- Holds the tilt servo's horn still on a solar tracker's bracket, and catches the head if power fails.
- Datum: the tilt axis; x rearward, z up.
- Horn: lies against the inner face. Its 6.9 mm hub stands 1 mm proud; its M2 holes are at x 7.5 and 13, z 0.
- Bracket cheek: also against the inner face, from x -6 to 15, top edge at z -5. M3 threads at (-1.5, -9.5) and (10.5, -9.5).
- The head's other pivot is fixed in the opposite cheek, so the horn must line up with it.
- The falling head must stop at 84° back from upright. Its flat rear face, 8.5 mm ahead of the axis when upright, passes over this part only from 21 mm out along the head.
- Loads: 0.18 N m at stall; about 2 N from the resting head.
- 1,000 a year, for dry use.

One flat plate can do both jobs, so nothing needs bending: 2 mm aluminium, laser cut, about 33 x 25 mm.

Alignment matters most. The hub sits in a 7.1 mm hole. The two M3 holes are only 3.1 mm, so the plate can shift just 0.05 mm on each screw. They are drilled in a jig located from the hub's hole, which ties them to the axis. At stall the screws, 12 mm apart, carry 0.18 / 0.012 = 15 N each. The horn's screws pass through 2.4 mm holes.

For the rest, a tail reaches up and back. The top edge slopes 6° from level, the same as the head's rear face at 84°, so the face lands flat and not on a corner. The tail ends 26 mm out along the head, which gives about 3.5 mm of contact after its corner is rounded.

The part in OpenSCAD (millimetres):

```openscad
// Side plate, drawn flat: x runs rearward from the tracker's upright pan axis and y up from the desk, so the tilt axis is at (-5.5, 57.5). The inner face is on z = 0.

$fn = 96;
eps = 0.01;

T = 2;  // all aluminium plates
CLEAR_M2 = 2.4;
// radii of the screw holes
HORN_INNER = 7.5;
HORN_OUTER = 13;
HUB_HOLE = 7.1;
YOKE_FRONT = -11.5;
TILT_X = -5.5;
TILT_Z = 57.5;
CHEEK_R = TILT_X - YOKE_FRONT;
SIDE_BOLTS = [for (x = [-7, 5]) [x, 48]];
SIDE_HOLE = 3.1;  // tapped in the cheek; close holes put the horn in line with the idler pivot
SIDE_LOW = 44;
SIDE_STEP = 48.5;
SIDE_NOSE = -13.5;
SIDE_REAR = 11;
// the tail, on which the head's rear face comes to rest: how far out along the head it ends, and its depth there
REST_REACH = 26;
REST_DEEP = 5;
PLATE_BACK = -6.5;
PLATE_FRONT = PLATE_BACK - T;  // the head's rear face, from the tilt axis
TILT_REST = 84;  // degrees back from upright: stops the unpowered head before it strikes the circuit board behind, and lies 9 past the working limit of 75, more than half a tooth (8.6) of the servo's 21-tooth spline

function unit(v) = v / norm(v);

// The arc of radius r that rounds corner p, between its neighbours before and after.
function rounded(before, p, after, r) =
    let (
        a = unit(before - p),
        b = unit(after - p),
        half = acos(a * b) / 2,
        centre = p + unit(a + b) * r / sin(half),
        start = p + a * r / tan(half) - centre,
        from = atan2(start[1], start[0]),
        sweep = sign(cross(-a, b)) * (180 - 2 * half),
        steps = ceil($fn * abs(sweep) / 360)
    )
    [for (i = [0 : steps]) centre + r * [cos(from + sweep * i / steps), sin(from + sweep * i / steps)]];

// A face through corners [x, y, radius].
module outline(corners) {
    n = len(corners);
    xy = [for (c = corners) [c[0], c[1]]];
    polygon([
        for (i = [0 : n - 1])
            each rounded(xy[(i + n - 1) % n], xy[i], xy[(i + 1) % n], corners[i][2])
    ]);
}

// Where a point of the head, given from the tilt axis, lies in this drawing when the head is tilted back to its rest.
function at_rest(x, z) = [
    TILT_X + x * cos(TILT_REST) + z * sin(TILT_REST),
    TILT_Z - x * sin(TILT_REST) + z * cos(TILT_REST)
];

tail = at_rest(PLATE_FRONT, REST_REACH);
tail_low = at_rest(PLATE_FRONT + REST_DEEP, REST_REACH);
nose_top = tail[1] - (tail[0] - SIDE_NOSE) / tan(TILT_REST);

module hole(d) {
    translate([0, 0, -eps])
        cylinder(d = d, h = T + 2 * eps);
}

difference() {
    linear_extrude(T)
        outline([
            [YOKE_FRONT, SIDE_LOW, 1],
            [SIDE_REAR, SIDE_LOW, 1],
            [SIDE_REAR, TILT_Z - CHEEK_R, 4],
            [tail_low[0], tail_low[1], 2],
            [tail[0], tail[1], 1.5],
            [SIDE_NOSE, nose_top, 6],
            [SIDE_NOSE, SIDE_STEP, 0.8],
            [YOKE_FRONT, SIDE_STEP, 0.8]
        ]);

    translate([TILT_X, TILT_Z, 0]) {
        hole(HUB_HOLE);
        for (x = [HORN_INNER, HORN_OUTER])
            translate([x, 0, 0])
                hole(CLEAR_M2);
    }

    for (p = SIDE_BOLTS)
        translate(p)
            hole(SIDE_HOLE);
}
```
